- A scale grab rail behind the cab door of a 1/14 excavator. People will hold the model by it now and then, so it must not snap off. The model weighs 20 kg.
- Datum: slewing axis at floor level; x forward, y left, z up.
- Cab wall: outer face at y = 114.5, 2 mm thick, printed nylon. Two 2.1 mm holes at x = 3, z = 237 and x = -2, z = 184.
- The door folds back over this place. When it is open, its face comes down to y = 120.4.
- It should stand off the wall like a real handhold and follow the cab's rear edge, which leans forward toward the roof.
- Rain, sun, knocks. 150 a year.

The holes settle the wire at 2 mm. I bend it from stainless 304, which springs back from a knock and still holds if its paint is scratched.

The rail leaves each hole straight outward, turns to the rear and is joined by one long leg. That leg runs from x = -13 at the bottom to x = -9 at the top, so it leans with the cab's edge. All bends have a 3 mm radius, one and a half times the wire, which needs no special tooling.

Its centre line is at y = 119. That leaves 3.5 mm of air to the wall, enough to read as a handhold at this scale, and puts the outside at y = 120, just under the open door.

The ends go in to y = 111.5, through the whole wall and 1 mm beyond. Glue then grips the full 2 mm and can form a collar inside.

The rail as drawn can't carry the model, though. 20 kg is 196 N, or 98 N at each end. The long leg lies 12 mm behind the upper hole, so the short bar between them bends with at least 98 x 12 / 2 = 588 N mm. In a 2 mm wire (section modulus 0.785 mm³) that is 750 MPa, and soft 304 yields at about 205 MPa. The rail starts to bend at 54 N at best, about a quarter of the weight. I don't thicken the wire, because a 2 mm printed wall is no place to hang 20 kg from either. On the wall just ahead of the long leg I put a label of 10 x 40 mm, "Do not lift here", and I ask for the manual to show the right hold: one hand from the front and one from the rear, under the frame between the tracks, which is 33 mm off the floor.

The label only warns, so the need stays missed: whoever lifts by the rail all the same bends it and can drop the model. To carry 20 kg, the rail must be stronger and be held by metal that goes down to the deck, not by the cab's wall.

No rail that hangs in this wall can do it. Nearly the whole pull comes on the M2 screw at the cab's rear left corner, and under that screw's hole the wall has only 1.35 mm of nylon left. That makes 196 / (2 x 1.35 x 2) = 36 MPa, and printed nylon shears at about 30 MPa. A harder wire, or a plate behind the wall, would only tear the cab off instead.

So the lead engineer has to choose, and until then I don't release the rail:

- The cab gets 3.1 mm holes and, behind them, an aluminium post of about 10 x 10 mm that stands on the cab's aluminium base. I then bend the rail from 3 mm spring-hard stainless, which brings the 750 MPa down to 222 MPa. Its centre line moves in to y = 118.5, because at y = 119 the thicker wire would reach y = 120.5 and touch the open door. That leaves 2.5 mm of air to the wall. A model held by one side tips and pulls outward too. Even with all 196 N straight outward at the upper hole, 117 mm above the cab's floor, the post bends with 23 N m, or 137 MPa, and 6061-T6 yields at about 275 MPa. Its foot must take the same 23 N m. The post shows in the rear window, and the lamp leads there have to move.
- Or the rail stays as it is, and the brief no longer lets people hold the model by it.

I advise the post, since people will take hold there whatever the label says.

CAD program (CadQuery, mm):

```python
"""Cab rail."""

import math

import cadquery as cq

HALF_WIDTH = 114.5
RAIL_D = 2
RAIL_BEND = 3
CAB_RAIL = [(3, HALF_WIDTH - 3, 237), (3, 119, 237), (-9, 119, 237), (-13, 119, 184), (-2, 119, 184), (-2, HALF_WIDTH - 3, 184)]


def bent_wire(points, r, d):
    """Sweeps a wire along corners in space."""
    corners = [cq.Vector(*p) for p in points]
    edges = []
    start = corners[0]
    for before, corner, after in zip(corners, corners[1:], corners[2:]):
        u = (before - corner).normalized()
        v = (after - corner).normalized()
        half = u.getAngle(v) / 2
        bend_start = corner + u * (r / math.tan(half))
        bend_mid = corner + (u + v).normalized() * (r / math.sin(half) - r)
        bend_end = corner + v * (r / math.tan(half))
        edges.append(cq.Edge.makeLine(start, bend_start))
        edges.append(cq.Edge.makeThreePointArc(bend_start, bend_mid, bend_end))
        start = bend_end
    edges.append(cq.Edge.makeLine(start, corners[-1]))
    path = cq.Wire.assembleEdges(edges)

    plane = cq.Plane(origin=points[0], normal=corners[1] - corners[0])
    return cq.Workplane(plane).circle(d / 2).sweep(path, transition="transformed")


points = CAB_RAIL

result = bent_wire(points, RAIL_BEND, RAIL_D)
```
